A slide-in battery pack needs its contact end closed against 2.0 MPa of sea water. Zero is the case's end face, outward positive. The case is 52 x 29 mm outside, with 9 mm corners. Its oval mouth is 47.2 x 25.4 mm down to -5.2, then 46.3 x 24.5 mm to a step at -10.1, where a 1.5 mm cord ring seals. A 2.2 mm tapping screw enters from below at -3.5. Five contact sockets, 4.5 mm thick and 7 mm apart on the centre line, rise from a board at -10 to +13.2, with 1 mm O-rings at +2.5 in grooves 3 mm across at the bottom. The bay stops the pack at +16. Inside a 46 x 23 mm recess there, a gasket at +20 carries five rubber collars, 6 mm long, with 6.2 mm beads. Fitters must be able to prise the part off. 2,000 a year.

I mould it in PBT-GF30, which takes up little water and so keeps its sealing sizes.

A stepped spigot fills the case's mouth, and its last step squeezes the cord to about 1.14 mm. The sea presses a solid flange onto the case's end; the screw only stops the part from slipping out, and its hole is blind.

The end wall is 2.2 mm thick. A block round the contacts and four cross ribs prop it, so it spans about 5 mm: 0.5 x 3 x (5.2/2.2)² = 8 MPa at one and a half times the pressure. The ribs also prop the spigot's long flats, to just short of the cord. Behind the skirt the inner wall is about 2.0 mm thick, and its upper flat spans the most, 7.6 mm between two ribs: 0.5 x 3 x (7.6/2.0)² = 22 MPa. PBT-GF30 breaks at about 130 MPa, so both walls hold.

Each contact has a 4.6 mm bore, which squeezes its O-ring 20%. Toward the bay the bores open to about 5.5 mm and squeeze each collar's beads by 0.35 mm a side. An outer skirt carries on the case's outline and floods. A shallow slot at the joint takes a screwdriver.

The part in CadQuery (millimetres):

```python
"""Battery plug. The skirt floods from the contacts' end; the ribbed inner wall bears the sea's pressure.

z = 172 is the case's end face, the brief's zero, and z points outward; y points up.
"""

import math
import cadquery as cq

SIDES = (1, -1)
PCB = 1.6
PACK_W, PACK_H, PACK_R, CASE_LENGTH = 52, 29, 9, 172
CASE_ROOM = (44, 22.2)  # takes two cells of the largest size, 21.7, in their sleeve
PACK_SPIGOT = 10
PLUG_CAP = 16
PLUG_NOSE = 4
CASE_RELIEF = (1.6, 5.2)
CASE_SEAT = (1.15, PACK_SPIGOT + 0.1)
PACK_GLAND = 2.2  # length of the O-ring's room
CAP_RIB = 1.2
PLUG_RIBS = (3.5, 10.5)
PACK_BOARD_Z = CASE_LENGTH - PACK_SPIGOT - PCB
PACK_END = CASE_LENGTH + PLUG_CAP
CONTACTS = [k * 7 for k in range(-2, 3)]
CONTACT_BORE = 4.6
COLLAR_BORE = 5.3
COLLAR_H = 6
CONTACT_TOP = PACK_END + PLUG_NOSE - COLLAR_H - 0.8
CONTACT_GROOVE = (CONTACT_TOP - 11.4, CONTACT_TOP - 10)
CAP_SCREWS_Z, CAP_PILOT = (3.5, CASE_LENGTH - 3.5), 5.2
PRY_SLOT = (14, 1.2, 2)  # wide, deep, long


def blind(d, start, depth):
    """A drilled hole with its point, along +y."""
    r = d / 2
    return (
        cq.Workplane("XY", origin=start)
        .polyline([(0, -1), (r, -1), (r, depth), (0, depth + 0.6 * r)])
        .close()
        .revolve(360, (0, 0), (0, 1))
    )


def peg(x, y, root, tip, r, draft=1.0):
    """An upright cone of radius r at its tip, which widens toward its root."""
    high = abs(tip - root)
    wide = r + high * math.tan(math.radians(draft))
    return cq.Solid.makeCone(wide, r, high, cq.Vector(x, y, root), cq.Vector(0, 0, tip - root))


def rounded(x, y, z, width, length, r):
    return cq.Sketch().rect(width, length).vertices().fillet(r).moved(cq.Location((x, y, z)))


def slab(x, y, width, length, root, tip, r=0.0, draft=1.0):
    """An upright block of that size at its tip, which widens toward its root."""
    grow = abs(tip - root) * math.tan(math.radians(draft))
    if r:
        return (
            cq.Workplane()
            .placeSketch(
                rounded(x, y, root, width + 2 * grow, length + 2 * grow, r + grow),
                rounded(x, y, tip, width, length, r),
            )
            .loft(ruled=True)
        )
    return (
        cq.Workplane(origin=(x, y, root))
        .rect(width + 2 * grow, length + 2 * grow)
        .workplane(offset=tip - root)
        .rect(width, length)
        .loft(ruled=True)
    )


def pack_section(z, grow=0.0):
    return rounded(0, 0, z, PACK_W + 2 * grow, PACK_H + 2 * grow, PACK_R + grow)


def oval(start, stop):
    """The case's room without its rib, between two levels (so much wider, so far into the case)."""
    (grow, z), (end_grow, end_z) = start, stop
    return (
        cq.Workplane(origin=(0, 0, CASE_LENGTH - z))
        .slot2D(CASE_ROOM[0] + 2 * grow, CASE_ROOM[1] + 2 * grow)
        .workplane(offset=z - end_z)
        .slot2D(CASE_ROOM[0] + 2 * end_grow, CASE_ROOM[1] + 2 * end_grow)
        .loft(ruled=True)
    )


SPIGOT_STEP = CASE_RELIEF[0] - 0.05


def cap_spigot():
    """Fills the case's relief and seat, and carries the O-ring on its last step"""
    step, seat, gland = CASE_RELIEF[1], CASE_SEAT[0] - 0.05, CASE_SEAT[1] - PACK_GLAND
    return [
        oval((SPIGOT_STEP, 0), (SPIGOT_STEP - 0.05, step)),
        oval((seat, step), (seat - 0.03, gland)),
        oval((0.02, gland), (0, PACK_SPIGOT)),
    ]


def cap_hollow(floor):
    """A cap's inside, with a land that keeps its screw's hole blind"""
    land = slab(0, -7.8, 4.6, 5, floor + 1, CAP_SCREWS_Z[1] - 3, draft=0.5)
    return oval((-1.65, PACK_SPIGOT), (-1.9, CASE_LENGTH - floor)).cut(land)


def cap_ribs(x, floor, top, splay=0):
    """From wall to wall; splayed, they pass the screw's land."""
    rib = slab(0, 0, CAP_RIB, CASE_ROOM[1] - 2.2, floor, top, draft=0.5)
    return [rib.rotate((0, 0, 0), (0, 0, 1), s * splay).translate((s * x, 0, 0)) for s in SIDES]


def cap_pilot():
    return blind(1.7, (0, -CASE_ROOM[1] / 2 - SPIGOT_STEP, CAP_SCREWS_Z[1]), CAP_PILOT)


def pry_slot():
    wide, deep, long = PRY_SLOT
    return slab(0, -PACK_H / 2, wide, 2 * deep, CASE_LENGTH, CASE_LENGTH + long, draft=2)


mouth, floor, block, ribs = PACK_END + PLUG_NOSE, PACK_END - 2.2, CONTACT_GROOVE[0] - 2, PACK_BOARD_Z + PCB + 2.7

cap = cq.Workplane().placeSketch(pack_section(CASE_LENGTH), pack_section(PACK_END, -0.2)).loft(ruled=True)
cap = cap.cut(
    cq.Workplane()
    .placeSketch(pack_section(CASE_LENGTH + 3.2, -1.8), pack_section(PACK_END, -1.6))
    .loft(ruled=True)
)
for form in (oval((0.3, 0), (0, -PLUG_CAP)), *cap_spigot()):
    cap = cap.union(form)
cap = cap.cut(cap_hollow(floor)).cut(pry_slot())
cap = cap.union(slab(0, 0, 39, 11, PACK_END, PACK_END + PLUG_NOSE, 5.4, 3))
cap = cap.union(slab(0, 0, 36, 8, floor, block, 3.6))
for rib in (*cap_ribs(PLUG_RIBS[0], floor, ribs, 12), *cap_ribs(PLUG_RIBS[1], floor, ribs)):
    cap = cap.union(rib)
for x in CONTACTS:
    cap = (
        cap.cut(cq.Workplane(origin=(x, 0, block)).circle(CONTACT_BORE / 2).extrude(30))
        .cut(cq.Workplane(obj=peg(x, 0, block, block + 0.8, CONTACT_BORE / 2, 20)))
        .cut(cq.Workplane(obj=peg(x, 0, mouth, mouth - 0.8, COLLAR_BORE / 2, 30)))
        .cut(cq.Workplane(obj=peg(x, 0, mouth, CONTACT_GROOVE[1] + 3.5, COLLAR_BORE / 2, 0.55)))
    )
cap = cap.cut(cap_pilot())

result = cap
```
